- Leads a servo's flat cable out of its metal case, so that tugging and vibration don't reach the solder joints or chafe the wires.
- Datum: the case's end face, at the cable's middle.
- Cable: three wires side by side, 3.3 x 1.1.
- Case: a notch 5 wide and 2.8 high, open at the top until the next case layer closes it. The wall is 0.6 thick in the middle; its inner face is an arc of 5.4 radius, centred 6 mm inside. Other parts lie 3.7 to each side of the middle.
- Outside, the model's frame leaves 7 mm of width and 4 mm of length.
- Traces of grease, 0 to 40 °C, dry. 20,000 a year.

Being pulled out is the main risk, so the grommet is wider than its notch on both sides of the wall. Inside, ears 7 wide follow the wall's arc; outside, a flange of 5.8 x 3.3 covers the notch's edges.

The neck fills the 5 mm notch and is moulded 3.1 high. Closing the case presses it to 2.8, which squeezes the 2.0 mm of rubber above and below the cable by 15%. The way through is 3.3 x 1.1, the cable's own size, and the cable is bonded in.

A tapered nose, 2.1 long, lets the cable bend gradually instead of over the flange. With the flange's 1.5 it stands out 3.6, inside the 4 mm allowed. The material is NBR, which stands the grease. The mould parts at the cable's middle, and a slide forms the way through.

The model, in build123d:

```python
"""Grommet. Origin where the lead passes the case's end face."""

from build123d import *

BODY_L = 23
BODY_W = 12
WALL = 0.6
ROOM_X, ROOM_R = (BODY_L - BODY_W) / 2, BODY_W / 2 - WALL  # the round-ended room in top and bottom case
SPIGOT_PLAY = 0.03  # gap between the ears and the wall's inner arc
SPIGOT_R = ROOM_R - SPIGOT_PLAY
NECK_W, NECK_H, FLANGE_W, FLANGE_H, FLANGE_L = 5, 2.8, 5.8, 3.3, 1.5
NOSE_ROOT, NOSE_TIP, NOSE_L = (5.3, 2.9), (4.8, 2.5), 2.1
EAR_W, EAR_X = 7, 9.2
NECK_SQUEEZE, LEAD_WAY = 0.3, (3.3, 1.1)  # the closed case squeezes the neck onto the lead, which is bonded in

inside = EAR_X - BODY_L / 2
with BuildPart() as grommet:
    with BuildSketch():  # ears behind the round wall, and the neck in the notch
        with Locations((inside, 0)):
            Rectangle(-inside, EAR_W, align=(Align.MIN, Align.CENTER))
        with Locations((ROOM_X - BODY_L / 2, 0)):
            Circle(SPIGOT_R, mode=Mode.INTERSECT)
        Rectangle(-inside, NECK_W, align=(Align.MAX, Align.CENTER))
    extrude(amount=(NECK_H + NECK_SQUEEZE) / 2, both=True)
    with BuildSketch(Plane.YZ):
        RectangleRounded(FLANGE_W, FLANGE_H, 0.5)
    extrude(amount=FLANGE_L)
    for x, size in ((FLANGE_L, NOSE_ROOT), (FLANGE_L + NOSE_L, NOSE_TIP)):
        with BuildSketch(Plane.YZ.offset(x)):
            RectangleRounded(*size, 0.7)
    loft()
    fillet(grommet.faces().sort_by(Axis.X)[-1].edges(), 0.25)
    with BuildSketch(Plane.YZ):
        SlotOverall(*LEAD_WAY)
    extrude(amount=BODY_W, both=True, mode=Mode.SUBTRACT)

result = grommet.part
```
